This is the commonest fastener in a push-together toy: fourteen a kit, 560,000 a year. It ties a beam to a thin-walled piece such as a shell or the motor box.

Zero is the plane between the two pieces. Both faces stand 0.1 mm back from it and have a mouth 8.4 mm wide, which narrows to the bore in a cone of 45 degrees. The cone's foot is 1.0 mm from zero.
- Beam side: a 7.6 mm bore, 7.5 mm at its narrowest, up to 9.0 mm, then another such mouth. The beam ends at 9.9 mm.
- Thin side: the same bore, but only up to 4.0 mm. Behind that it opens to 8.3 mm.

Children lift the toy by its back. With a jerk of five times its 320 g weight, two pins share 16 N. The pin must hold that on both sides, yet go in and come out by hand below 50 N, many times over.

Both holes open out at their far end, so both ends of the pin can snap: one behind 9.0 mm, the other behind 4.0 mm. Friction alone would depend on wear and on how dry the parts are, and each pin has to hold 8 N every time.

The body is a split tube of 7.75 mm, a little over the hole, with beads of 8.05 mm. Their flanks decide the feel. Rising 0.15 mm over 0.5 mm on the way in is 17 degrees; over 0.4 mm on the way out it is 21. I expect about 30 N in and 31 to 44 N out, to be tested.

A 2.2 mm slit runs from end to end, through the collar too. The bead needs 1.7 mm of it to pass the 7.5 mm throat. The 8.2 mm collar sits in the two facing mouths, so the pin cannot go in too far.

Acetal, injection moulded, because it keeps its spring.

The part in build123d (millimetres):

```python
"""Anchor pin. Snaps through a beam, and into an open socket."""

from math import radians, tan
from build123d import *

PITCH = 10
GAP = 0.1                       # each face stands this far inside its grid line
BORE = 7.6
MOUTH_DEPTH = 0.9
COLLAR = 8.2
SEAT = GAP + MOUTH_DEPTH        # from a grid line to the foot of the cone in a hole's mouth
COLLAR_LAND = SEAT - (COLLAR - BORE) / 2
SPRING = 0.15                   # a slit pin is moulded this much over its hole, and closes as it goes in
GRIP = BORE + SPRING
BEAD, BEAD_RAMP = 0.15, 0.4     # stands over a pin's shank, and opens behind the hole; its flanks are shallow, for a child's hand
PIN_BORE = 5.6
PIN_SLIT = 2.2
DRAFT = 0.6
LONG_LAND = PITCH - SEAT
SHORT_LAND = 4


def level(z):
    return Plane.XY.offset(z)


def outline(points, plane=Plane.XY):
    with BuildSketch(plane) as sketch:
        Polygon(*points, align=None)
    return sketch.sketch


def turned(points):
    """A body of revolution about Z from (radius, z) points."""
    with BuildPart() as body:
        revolve(outline(points, Plane.XZ), Axis.Z)
    return body.part


def rib(x, y, z0, z1):
    """A drafted block that grows from z0 to z1, up or down."""
    with BuildPart() as body:
        with BuildSketch(level(z0)):
            with Locations((sum(x) / 2, sum(y) / 2)):
                Rectangle(abs(x[1] - x[0]), abs(y[1] - y[0]))
        extrude(amount=z1 - z0, taper=DRAFT)
    return body.part


def post(diameter, z0, z1, draft=DRAFT):
    """A drafted round boss or core that grows from z0 to z1, up or down."""
    return turned([(0, z0), (diameter / 2, z0), (diameter / 2 - abs(z1 - z0) * tan(radians(draft)), z1), (0, z1)])


def beaded_end(land):
    """From the collar outward: a bead that opens behind a hole of this length, and pulls out again over its ramp."""
    return [(GRIP / 2, SEAT), (GRIP / 2, land), (GRIP / 2 + BEAD, land + BEAD_RAMP), (GRIP / 2, land + MOUTH_DEPTH)]


def pin_core(length, bore=PIN_BORE):
    """The bore of a pin, from its middle to one end."""
    return post(bore, 0, length, -DRAFT)


upper = beaded_end(LONG_LAND)
lower = beaded_end(SHORT_LAND)
bore = PIN_BORE

with BuildPart() as pin:
    halves = [[(0, end[-1][1]), *end[::-1], (COLLAR / 2, COLLAR_LAND)] for end in (upper, lower)]
    add(turned([*halves[0], *[(r, -z) for r, z in halves[1][::-1]]]))
    for end in (PITCH, -PITCH):
        add(pin_core(end, bore), mode=Mode.SUBTRACT)
        add(rib((0, COLLAR), (-PIN_SLIT / 2 - GAP, PIN_SLIT / 2 + GAP), end, 0), mode=Mode.SUBTRACT)

result = pin.part
```
